- Job: one of two side plates of a fish-shaped folding pipe tool. It carries two pivots and backs a wooden grip.
- Datum: the fish's nose, x towards the tail, y towards its back.
- Pivots at (14, 12.2) and (12, 0.2), and rivets at (44, 1.3), (54, 0.4) and (88.5, 0). All have 2.1 mm shanks that swell 0.1 mm on setting. Their heads must end flush under the wood.
- Grip pins at (18, 6) and (64.2, 1.3), 1.7 mm shanks that swell likewise.
- The tail end, at x = 93, takes tamping thrust from a foot with a 6.2 mm neck.
- It must hide a folded toothed edge running from (41, 5.8) to (72, 1.7).
- Worst load: 295 N in its plane at a pivot.
- Sweat, tar and spirit reach it.
- 20,000 a year, with as many mirrored mates.

The plate needs strength at small holes, resistance to sweat and a cheap outline, so I blank it from 1 mm stainless 304.

- The five holes for pivots and rivets are 2.2 mm, countersunk at 90 degrees to 3 mm on the wood side. Set heads then finish flush.
- The countersink is 0.4 mm deep and leaves a 0.6 mm straight land. At a pivot that land sees 295 / (2.2 x 0.6) = 223 N/mm², close to the yield of about 230, so I go no thinner.
- The grip pins get plain 1.8 mm holes, because they are headed in the wood.
- The outline is a fish about 22 mm wide, with a 5.2 mm neck that still covers the toothed edge.
- The tail ends square and 6 mm wide, to seat the foot.

All holes are pierced in the blanking die. The mirrored mate comes from the same die, countersunk from the other face.

The part in FreeCAD (millimetres):

```python
"""Upper liner."""

import math

import FreeCAD as App
import Part
from FreeCAD import Vector

LINER_T = 1
TAIL = 93
TAIL_W = 6
CORNER_R = 0.4
BELLY = [(19, -5.6, 70), (40, -6, 140), (69, -2.4, 150), (90.5, -3.4, 8)]
BACK = [(90.5, 3.4, 8), (78.5, 1.7, 45), (63, 4.8, 60), (39, 13, 100), (18.7, 16.9, 18), (8.2, 13.5, 8)]
HANDLE = [(0, 0, CORNER_R), *BELLY, (TAIL, -TAIL_W / 2, CORNER_R), (TAIL, TAIL_W / 2, CORNER_R), *BACK]
PIN_HOLE = 1.8
RIVET_HOLE = 2.2  # also for the pivots' ends
RIVET_HEAD = 3
EYE = (18, 6)
REAR_PIN = (64.2, 1.3)
REAMER_PIVOT = (14, 12.2)
PICK_PIVOT = (12, 0.2)
PINS = [EYE, REAR_PIN]
PIVOTS = [REAMER_PIVOT, PICK_PIVOT]
RIVETS = [(44, 1.3), (54, 0.4), (88.5, 0)]  # two near mid-length, one at the tail


def outline(corners):
    """Closed polyline with each corner (x, y, r) rounded to its own radius."""
    arcs = []
    for i, (x, y, r) in enumerate(corners):
        corner = Vector(x, y, 0)
        to_last = (Vector(*corners[i - 1][:2], 0) - corner).normalize()
        to_next = (Vector(*corners[(i + 1) % len(corners)][:2], 0) - corner).normalize()
        half = to_last.getAngle(to_next) / 2
        start = corner + to_last * (r / math.tan(half))
        middle = corner + (to_last + to_next).normalize() * (r / math.sin(half) - r)
        end = corner + to_next * (r / math.tan(half))
        arcs.append((start, middle, end))
    edges = []
    for i, (start, middle, end) in enumerate(arcs):
        next_start = arcs[(i + 1) % len(arcs)][0]
        edges.append(Part.Arc(start, middle, end).toShape())
        edges.append(Part.LineSegment(end, next_start).toShape())
    return Part.Wire(edges)


liner = Part.Face(outline(HANDLE)).extrude(Vector(0, 0, LINER_T))

for x, y in PINS:
    liner = liner.cut(Part.makeCylinder(PIN_HOLE / 2, LINER_T, Vector(x, y, 0)))

for x, y in PIVOTS + RIVETS:
    liner = liner.cut(Part.makeCylinder(RIVET_HOLE / 2, LINER_T, Vector(x, y, 0)))
    # 90 degree countersink, as deep as its radius
    sink = RIVET_HEAD / 2
    liner = liner.cut(Part.makeCone(0, sink, sink, Vector(x, y, LINER_T - sink)))

result = liner
Part.show(result)
```
